An optical sensor measures the rover's speed by looking straight down at the ground. It needs a mount on the body's front wall.

The sensor is a puck of 0.13 kg: a neck 24 across and 20 long, then a body 60 across, 44 high in all. One M5 thread, 9 deep, sits in the top of the neck.

The wall is 6.35 aluminium plate, upright, and can be tapped M5. Your datum is the midpoint of the mount's screws in the wall. Panel sockets begin 26 above it, and 71 below is the top of a radio that stands 28 out from the wall. To one side a screw head begins 48 away.

The view straight down from the sensor's middle must stay free. Stones and hands knock against it, and it gets wet. Two a year.

An angle of bent sheet does it: a flange on the wall and a shelf from which the sensor hangs.

The puck's radius is 30, so its hole lies 34 out from the wall: 4 is left behind it, and its middle looks past the radio by 6. The shelf's underside is 24 below the wall screws. The sensor then ends 68 below them, 3 above the radio. The flange is 36 high and ends 12 above the screws, well under the sockets.

The width is 84, or 42 each way, which clears the screw head by 6. Two M5 screws 50 apart stop it from twisting when something hits the sensor. A 10 g jolt is 13 N at 34 mm, or about 3 MPa in 3.04 sheet. A hand is the harder case: 200 N on the shelf's front edge, 62 out, is 12.4 N m, or about 96 MPa. 5052-H32 yields at about 190, so it is strong enough, by a factor of two.

5052-H32 bends at a radius of one thickness and needs no paint. It is cut by laser, bent once and tumbled.

The shelf's two front corners stand 62 out from the wall, where hands knock against them, and tumbling would only dull the edges of square ones. So they are rounded to a radius of 10 in the laser's outline.

The model, in FreeCAD:

```python
"""Sensor shelf. x is 0 at the wall's face, and the shelf points to -x; z is 0 at its underside, 24 below the wall screws."""

import math
import FreeCAD as App
import Part
from FreeCAD import Vector

SHEET = 3.04
CLEAR = {3: 3.4, 4: 4.5, 5: 5.5, 6: 6.6, 8: 9, 10: 11, 12: 13}
SENSOR_SHELF_SCREWS = (-25, 25)
UP = Vector(0, 0, 1)
XN = Vector(-1, 0, 0)

LENGTH = 62
WIDTH = 84
HEIGHT = 36
INSIDE = SHEET  # the inside radius of the bend
OUTSIDE = INSIDE + SHEET


def drilled(point, along, d, depth):
    """A drill through the sheet, 1 longer at each end."""
    return Part.makeCylinder(d / 2, depth + 2, point - along, along)


def bend(r):
    """The bend's arc of radius r, from the shelf to the wall flange."""
    y = -WIDTH / 2
    c = r * math.sqrt(0.5)
    return Part.Arc(
        Vector(-OUTSIDE, y, OUTSIDE - r),
        Vector(-OUTSIDE + c, y, OUTSIDE - c),
        Vector(-OUTSIDE + r, y, OUTSIDE),
    ).toShape()


# A bent strip, centred on y
outer, inner = bend(OUTSIDE), bend(INSIDE)
y = -WIDTH / 2
flange = Part.makePolygon([
    Vector(0, y, OUTSIDE),
    Vector(0, y, HEIGHT),
    Vector(-SHEET, y, HEIGHT),
    Vector(-SHEET, y, OUTSIDE),
])
plate = Part.makePolygon([
    Vector(-OUTSIDE, y, SHEET),
    Vector(-LENGTH, y, SHEET),
    Vector(-LENGTH, y, 0),
    Vector(-OUTSIDE, y, 0),
])
profile = Part.Wire([outer] + flange.Edges + [inner] + plate.Edges)
shelf = Part.Face(profile).extrude(Vector(0, WIDTH, 0))

# the free corners, which hands knock against
corners = [
    e for e in shelf.Edges
    if e.BoundBox.XMax < -LENGTH + 0.01 and e.BoundBox.YLength < 0.01
]
shelf = shelf.makeFillet(10, corners)

holes = [drilled(Vector(0, y, 24), XN, CLEAR[5], SHEET) for y in SENSOR_SHELF_SCREWS]
holes.append(drilled(Vector(-34, 0, 0), UP, CLEAR[5], SHEET))
shelf = shelf.cut(holes)

result = shelf
Part.show(result)
```
